Across the top front of a welded machine cabinet, one rail (40 a year) closes the 1,380 mm between two corner posts, whose flanges are 40 mm wide, and holds up the front ends of four deck bearers at −492, −250, 130 and 492 mm from its middle, with up to 600 N on each; an upright is welded under it at −295. Two doors hang below: their upper pivots are M5 screws at −261 and 676, 10 mm behind the rail's front face, and their catches take pairs of M4 screws 34 mm apart around 155 and 260, 29 mm behind that face, all driven from below.

A 40 × 40 × 3 square tube in S235 matches the posts' flanges and welds to them directly, so the piece is just sawn to 1,380 mm and drilled.

The longest free span is the 985 mm from the upright to the right post, with bearers 45, 425 and 787 mm along it. Treated as simply supported, its left end carries 1,034 N, and the moment at the middle bearer is 1,034 N × 425 mm − 600 N × 380 mm = 212 N m. A catch hole close by leaves a section modulus of about 4,400 mm³, which gives 48 MPa.

A 3 mm wall is too thin for a good M5 thread, and nobody can hold a nut inside a closed tube. The underside therefore has plain holes for blind rivet nuts: two of 7 mm for the pivots and four of 6 mm for the catches.

CAD program (OpenSCAD, mm):

```openscad
// Head rail. The origin is the tube's middle; its front face is y = -20, and z runs up.

$fn = 96;

WIDTH = 1500;
POST = 60;
BAY_X = WIDTH / 2 - POST;
RIVET_NUT_M4 = 6;
RIVET_NUT_M5 = 7;
TUBE = 40;
TUBE_WALL = 3;
TUBE_R = 4;
DIVIDER_X = -295;
DOOR_GAP = 4;
PIVOT_IN = 10;
PIVOT_X = [DIVIDER_X + TUBE / 2 + DOOR_GAP + PIVOT_IN, BAY_X - DOOR_GAP - PIVOT_IN];
CATCH_X = [155, 260];
CATCH_HOLES = 34;
CATCH_IN = 29;
eps = 0.01;

function span(size, middle = 0) = [middle - size / 2, middle + size / 2];

// Plain holes up from the points; they take rivet nuts.
module holes(points, d, depth) {
    for (p = points)
        translate(p - [0, 0, eps])
            cylinder(d = d, h = depth + 2 * eps);
}

module rounded(width, height, radius) {
    offset(r = radius)
        square([width - 2 * radius, height - 2 * radius], center = true);
}

// A rectangular tube along x.
module tube(length, width = TUBE, height = TUBE, wall = TUBE_WALL, radius = TUBE_R) {
    rotate([90, 0, 90])
        linear_extrude(height = length, center = true)
            difference() {
                rounded(width, height, radius);
                rounded(width - 2 * wall, height - 2 * wall, radius - wall);
            }
}

function pivot_points(z) = [for (x = PIVOT_X) [x, PIVOT_IN - TUBE / 2, z]];

function catch_points(z) =
    [for (x = CATCH_X, dx = span(CATCH_HOLES)) [x + dx, CATCH_IN - TUBE / 2, z]];

difference() {
    tube(2 * BAY_X);
    holes(pivot_points(-TUBE / 2), RIVET_NUT_M5, TUBE_WALL);
    holes(catch_points(-TUBE / 2), RIVET_NUT_M4, TUBE_WALL);
}
```
